Two gears of a servo turn on this shaft, each with a reamed 2.40 mm bore, at up to 4,400 and 335 rpm in grease. It stands between two steel bushes, also bored 2.40 mm, whose facing ends are 10 mm apart; taking the lower face as zero, the holes behind them end at -1.8 and 11.8 mm, and the upper bush comes down over the shaft blind, with the cover. At stall the gears push sideways with 615 N at 5 mm and 225 N at 8.7 mm, about 50 degrees apart, and the yearly need is 3,000.

Bending sets the material. Taken as point loads in one direction, to be safe, the two forces give about 1,680 N mm in the middle, and a 2.38 mm section has a modulus of 1.32 mm³: about 1,270 MPa. Hardened 100Cr6 bears that; the gears' length spreads the load and lowers it further. The shaft is cut from wire, hardened and plunge-ground centreless.

One end has to hold and the other has to slide. The foot is 2.41 mm and presses into the lower bush, so the shaft stands still and only the gears turn. From there up it is 2.38 mm, which gives gears and upper bush 0.02 mm of play.

The length is 13.4 mm, 0.2 mm short of the room between the hole ends, so the cover never clamps it. Both ends are chamfered, the lower to start the press and the upper to find the blind bush.

The part in build123d (millimetres):

```python
"""Centre shaft, foot down; z = 0 is its lower end, 1.8 mm below the lower bush's face."""

from build123d import *

SMALL_LEAD_IN = 0.15
LIGHT_PRESS = 0.01
GEAR_EDGE = 0.1
CENTRE_BORE = 2.4
SHAFT_PLAY = 0.02
BUSH_FLANGE_T = 0.2
BUSH_SEAT = 1.6
DECK = 24.3
CEILING = 34.7
SHAFT_END_GAP = 0.2
CENTRE_SHAFT_L = CEILING - DECK + 2 * BUSH_SEAT - SHAFT_END_GAP


def turned(*profile):
    """A body of revolution about Z through (diameter, height) points."""
    with BuildPart() as part:
        with BuildSketch(Plane.XZ):
            with BuildLine():
                Polyline([(d / 2, z) for d, z in profile], close=True)
            make_face()
        revolve(axis=Axis.Z)
    return part.part


def shaft_profile(hole, length, foot):
    """(diameter, height) along a gear shaft: the foot is pressed into its hole, and the gears run on the rest."""
    tight, free, edge = hole + LIGHT_PRESS, hole - SHAFT_PLAY, SMALL_LEAD_IN
    return [(tight - 2 * edge, 0), (tight, edge), (tight, foot - GEAR_EDGE), (free, foot), (free, length - edge), (free - 2 * edge, length)]


CENTRE_SHAFT = shaft_profile(CENTRE_BORE, CENTRE_SHAFT_L, BUSH_SEAT + BUSH_FLANGE_T)
profile = CENTRE_SHAFT

with BuildPart() as part:
    add(turned((0, 0), *profile, (0, profile[-1][1])))

result = part.part
```
